A gearbox flange and an aluminium mounting plate must stand exactly 3 mm apart. Four M6 screws join them, and each needs a support in the gap.

- Flange: 76 mm square, its corners rounded to a 100 circle, with 6.6 mm holes on an 85 circle toward its corners.
- A round pilot, 70 mm in diameter, passes through the gap. It meets the flange in a radius of 0.8.
- Each screw is tightened to 14 N m and pulls with about 11.7 kN. The joint holds by friction, so the support must not settle.
- The gap is open to coolant mist.
- 12,000 supports a year.

The support is a plain ring round the screw, 3 mm thick. Its outside should be as large as the flange allows, to spread the screw's pull. The hole's centre is 7.5 mm from the pilot, 7.5 from the flange's rounded corner and 7.9 from its straight edges, so a 14 mm ring would clear the pilot by 0.5 and stay on the flange.

It wouldn't safely clear the radius at the pilot's foot, though. The ring has 0.3 of play on its screw, and if a 14 mm ring sat toward the pilot, its face would stand about 0.05 up on that radius and the gap would no longer be 3 mm. So the outside is 13 mm, which clears the radius by 0.2 even then.

With a 6.6 bore and edges broken by 0.3, each face has about 80 mm². The screw then presses with 146 MPa, which the aluminium plate bears without sinking in.

Coolant reaches the gap, so I use stainless 303, which also turns well. The rings are cut from bar and tumbled, since a burr would spoil the 3 mm. Both faces are alike, so a ring can't be fitted the wrong way round.

CAD program (CadQuery, mm):

```python
"""Distance ring."""

import cadquery as cq

CLEAR = {3: 3.4, 4: 4.5, 5: 5.5, 6: 6.6, 8: 9}
PLATE_GAP = 3
DISTANCE_D = 13  # rings fill the gap between plate and flange under each screw, and clear the radius at the pilot's foot


def ring(bore, outside, width, edge):
    """A plain ring with all four edges broken."""
    return (
        cq.Workplane("XY")
        .circle(outside / 2)
        .circle(bore / 2)
        .extrude(width)
        .faces("<Z or >Z")
        .edges()
        .chamfer(edge)
    )


result = ring(CLEAR[6], DISTANCE_D, PLATE_GAP, 0.3)
```
